- Leads dusty air from a brush housing's chimney to a dust bin, under a robot vacuum's flat deck. The deck forms a neighbour that it can be joined to for good. Under it hangs a lintel 53.8 mm wide, 3 high and 2 thick, 1 mm from the bin, which backs the foam above the inlet.
- Datum: the chimney's front face, the centreline, and the deck's underside.
- Chimney: 62 mm wide, 21 mm front to back. As the brush swings, its top edge moves between 20.7 and 8.7 mm below the deck, and leans up to 4.4 mm forward. A separate rubber collar, glued to the duct, wipes it.
- Bin: its face is 31.7 mm behind the datum, with an inlet 54 × 15 mm, 5 mm below the deck. Foam round it, 77 × 24 mm, must be squeezed to 1 mm. The bin stands in a well, whose wall has a notch for the duct's end: 78.6 mm wide at its foot, 24.8 mm below the deck, and opening upward by 3° a side.
- A lidar stands 12 mm ahead of the datum.
- 17 kPa suction, hair and grit; 50,000 a year.

A closed duct would need a core that can't come out, so I let the deck be its roof. What remains is an open trough in ABS that draws straight from its mould and is welded under the deck.

The chimney sets the depth. At its lowest its edge is 20.7 mm below the deck; with the trough 23 mm deep and its floor 1.8 thick, the chimney still stands half a millimetre above the floor and can't slip out of the collar below.

The floor's opening is 69 × 30.5 mm. It leaves 3.5 mm at each side and 3 behind, but 6.5 in front, because the chimney leans that way as it rises.

Toward the bin the trough ends in a flange 2 mm thick, 1 mm from the bin, for the foam; its mouth is as wide as the inlet, 54 mm. The mouth is open up to the deck, whose lintel fills its top and backs the foam there. The flange's edges lean by 3°, so the steel halves meet without rubbing. Along the front and the sides, the floor's inside corners have a 0.9 mm radius, where hair would otherwise collect. The inside corners at the flange, beside the mouth and in it, are still sharp as drawn; they need the same 0.9 mm radius before the mould is cut.

The part in CadQuery (millimetres):

```python
"""Suction duct. The brief's datum lies at x = 0, y = -1, z = 75 here; -y is ahead and +z is up."""

import math

import cadquery as cq

DRAFT = 0.6
SHUT_OFF = 3
FLOOR = 21.7
DECK = 75
CHIMNEY = (-31, 31, -1, 20)
BIN = (-51.8, 51.8, 30.7, 89.3)
BIN_GAP = 1
FLANGE_T = 2
INLET = (-27, 27, 55, 70)
FLANGES = {"inlet": (39, 50.5), "filter": (42, 34), "outlet": (14, 22)}         # half the width and the lower edge of each duct's flange
SUCTION_FRONT = -11.5
DUCT_FLOOR = 52
ROOM_FLOOR = DUCT_FLOOR + 1.8


def deck():
    """A workplane on the deck that faces down, with y as in the part."""
    return cq.Workplane(cq.Plane((0, 0, DECK), (-1, 0, 0), (0, 0, -1)))


def block(half, y0, y1, end):
    """A rectangle, true to size at the deck and narrowing by the draft toward end."""
    return deck().center(0, (y0 + y1) / 2).rect(2 * half, y1 - y0).extrude(DECK - end, taper=DRAFT)


def trough(inset, back, end):
    """The suction outline up to back, narrowing by the draft from the deck toward end."""
    half, front, r = FLANGES["inlet"][0] - inset, SUCTION_FRONT + inset, 6 - inset
    return (
        deck()
        .moveTo(-half, back)
        .lineTo(-half, front + r)
        .tangentArcPoint((-half + r, front), relative=False)
        .lineTo(half - r, front)
        .tangentArcPoint((half, front + r), relative=False)
        .lineTo(half, back)
        .close()
        .extrude(DECK - end, taper=DRAFT)
    )


# A duct's flange widens upward from its lower edge.
half, low = FLANGES["inlet"]
top_half = half + (DECK - low) * math.tan(math.radians(SHUT_OFF))
flange_edges = (
    cq.Workplane("XZ")
    .polyline([(-half, low), (half, low), (top_half, DECK), (-top_half, DECK)])
    .close()
    .extrude(60, both=True)
)
flange = block(half + 5, BIN[2] - BIN_GAP - FLANGE_T, BIN[2] + 1, low).intersect(flange_edges)

suction_duct_room = trough(1.8, BIN[2] - BIN_GAP - FLANGE_T, ROOM_FLOOR).union(
    block(INLET[1], 0, BIN[2] + 5, ROOM_FLOOR)
)
bin_room = block(BIN[1] + 0.2, BIN[2] - BIN_GAP, BIN[3] + BIN_GAP, FLOOR)

duct = trough(0, BIN[2], DUCT_FLOOR).union(flange).cut(suction_duct_room).cut(bin_room)

# The room's floor is rounded along its front and sides.
duct = (
    duct.edges()
    .filter(lambda e: abs(e.Center().z - ROOM_FLOOR) < 0.01 and e.Center().y < BIN[2] - 6)
    .fillet(0.9)
)

x0, x1, y0, y1 = CHIMNEY
seat = (
    cq.Workplane("XY", origin=((x0 + x1) / 2, (y0 + y1 - 3.5) / 2, DUCT_FLOOR))
    .rect(x1 - x0 + 7, y1 - y0 + 9.5)
    .extrude(2)
    .edges("|Z")
    .fillet(2)
)

result = duct.cut(seat)
```
